Fans in the upper part of a 19-inch rack draw in air through several openings. One of them is a 1 U space (44.45 mm high) in the front, which this part fills. It should offer at least 30 cm² of free area and keep fingers out. The uprights take M6 screws 232.55 mm to each side of the middle, 15.875 mm above and below it; other panels follow directly above and below. Twice a year, someone vacuums it from the front and may press the nozzle on it with 10 N. The corridor is dry, at 18 to 30 °C. Our volume is 60 a year.

Air in, fingers out, and strong enough for a vacuum nozzle: a slotted flat panel of 3 mm aluminium 5052 does this. It is laser cut and powder coated.

The 23 upright slots of 4.6 x 31 mm give 23 × 141 = 3,240 mm², or 32 cm². They are too narrow for a finger, and the bars between them are 5.4 mm wide.

Above and below the slots, 6.3 mm of sheet runs through. These two strips alone carry the panel in the middle. With 10 N there they see 10 × 465 / 4 / (12.65 × 3² / 6) = 61 MPa, which the alloy bears easily.

The outline is 482.6 x 43.65 mm, so 0.8 mm remains in the 1 U. Four fixing slots of 10.3 x 6.8 mm take up sideways errors between the uprights.

CAD program (CadQuery, mm):

```python
"""Vent panel."""

import cadquery as cq

U = 44.45
PANEL_W, PANEL_T, PANEL_GAP = 482.6, 3, 0.8
HOLE_X = 465.1 / 2
HOLE_STEP = 15.875
RACK_SLOT = (10.3, 6.8)
BAYS = {  # lowest unit, units high, height of the rack screws above and below the middle
    "distribution": (32, 4, 50.8), "subrack": (25, 7, 3 * U - HOLE_STEP), "fans": (24, 1, HOLE_STEP), "supply": (22, 2, 38.1),
    "upper blank": (21, 1, 0), "vent": (20, 1, HOLE_STEP), "middle blank": (19, 1, 0), "interlock": (18, 1, HOLE_STEP),
    "adapter": (14, 4, 50.8), "generator": (7, 4, 50.8), "cover": (5, 2, 38.1), "transformer": (1, 4, 50.8), "lower blank": (0, 1, 0),
    "mains": (20, 4, 50.8), "rear cover": (2, 3, U - HOLE_STEP), "entry": (0, 2, 38.1)}
VENT_SLOT, VENT_PITCH, VENT_SLOTS = (4.6, 31), 10, 23


def cut_out(points, size, r, depth=1000):
    """Rectangular openings, so deep to both sides of the plane."""
    return (
        cq.Workplane("XY")
        .pushPoints(points)
        .rect(*size)
        .extrude(depth, both=True)
        .edges("|Z")
        .fillet(r)
    )


def row(count, pitch):
    return [(k - (count - 1) / 2) * pitch for k in range(count)]


def rack_screws(bay):
    return [(x, y) for x in (-HOLE_X, HOLE_X) for y in sorted({-BAYS[bay][2], BAYS[bay][2]})]


def rack_face(bay):
    """Outline of a 19 inch panel with its fixing slots."""
    length, width = RACK_SLOT
    return (
        cq.Sketch()
        .rect(PANEL_W, BAYS[bay][1] * U - PANEL_GAP)
        .vertices()
        .fillet(1)
        .reset()
        .push(rack_screws(bay))
        .slot(length - width, width, mode="s")
        .reset()
    )


panel = (
    cq.Workplane("XY")
    .placeSketch(rack_face("vent"))
    .extrude(PANEL_T)
    .cut(cut_out([(x, 0) for x in row(VENT_SLOTS, VENT_PITCH)], VENT_SLOT, r=1.5))
)

result = panel
```
